- Holds a small camera that looks straight down at floor codes through a window in a robot's base.
- Datum: the camera's axis, heights from the floor.
- Camera: 30 square, 40 g, top face at height 112, with four M3 threads on 22 x 22 in that face.
- Support: an upright wall whose face lies 40 behind the axis. It has two M4 threads, 42 apart and centred on the axis, at height 95.
- Room: an electronics plate lies above at height 125. A post stands 34 to one side of the axis.
- The view mustn't shake while the robot drives over 5 mm steps.
- 300 a year, indoors.

A level face for the camera and an upright face for the wall make an L, so one fold in 2 mm 5052 sheet does the job. It is laser-cut, folded and anodised.

The flat lies on top of the camera, from 18 ahead of the axis back to the wall. The leg then drops along the wall to height 87, 8 below its screws. Folding down keeps the part under the electronics plate: its top is at 114, which leaves room for the camera's screw heads.

The width is 56. That gives the two M4 holes 7 mm to each edge and stays 6 clear of the post. It also makes the flat stiff: as a cantilever 38 long, it sags about 0.003 mm under the camera's 0.4 N. The leg is free for 18 above its screws and bends too, which adds 0.004, so the camera sinks about 0.007 mm in all. No rib or second support is needed.

The holes are plain clearance, 3.4 and 4.5, and the free corners are rounded to 4.

The model, in build123d:

```python
"""Camera bracket. The origin lies on the camera's axis, in its top face, 112 above the floor; y points to the wall."""

from functools import cache
from build123d import *

SHEET = 2
WHEEL_Y = 55
REAR_WALL_Y = 95
CAMERA_W, CAMERA_Z, CAMERA_HOLES, BRACKET_W, BRACKET_HOLES, BRACKET_Z = 30, 112, 22, 56, 42, 95
CLEAR = {3: 3.4, 4: 4.5, 5: 5.5, 6: 6.6, 8: 9}
UP = (0, 0, 1)
LEFT = (1, 0, 0)
AFT = (0, 1, 0)
FORE = (0, -1, 0)
SIDES = (1, -1)


def at(x, y, z, up=UP, along=None):
    """A place whose own z points up, and whose own x along."""
    return Plane((x, y, z), x_dir=along or (AFT if up[0] else LEFT), z_dir=up).location


def folded(corners, thickness):
    """The section of a bent sheet whose middle runs through the corners; its inside radius is one thickness."""
    with BuildSketch() as section:
        with BuildLine():
            FilletPolyline(*corners, radius=1.5 * thickness)
        trace(line_width=thickness)
    return section.sketch


@cache
def make_camera_bracket():
    back, foot = REAR_WALL_Y - WHEEL_Y - SHEET / 2, BRACKET_Z - CAMERA_Z
    with BuildPart() as bracket:
        extrude(Plane.YZ * folded([(-CAMERA_W / 2 - 3, SHEET / 2), (back, SHEET / 2), (back, foot - 8)], SHEET), amount=BRACKET_W / 2, both=True)
        fillet(bracket.edges().filter_by(Axis.Z).group_by(Axis.Y)[0] + bracket.edges().filter_by(Axis.Y).group_by(Axis.Z)[0], 4)
        with GridLocations(CAMERA_HOLES, CAMERA_HOLES, 2, 2):
            Hole(CLEAR[3] / 2)
        with Locations(*[at(side * BRACKET_HOLES / 2, back, foot, FORE) for side in SIDES]):
            Hole(CLEAR[4] / 2)
    return bracket.part


result = make_camera_bracket()
```
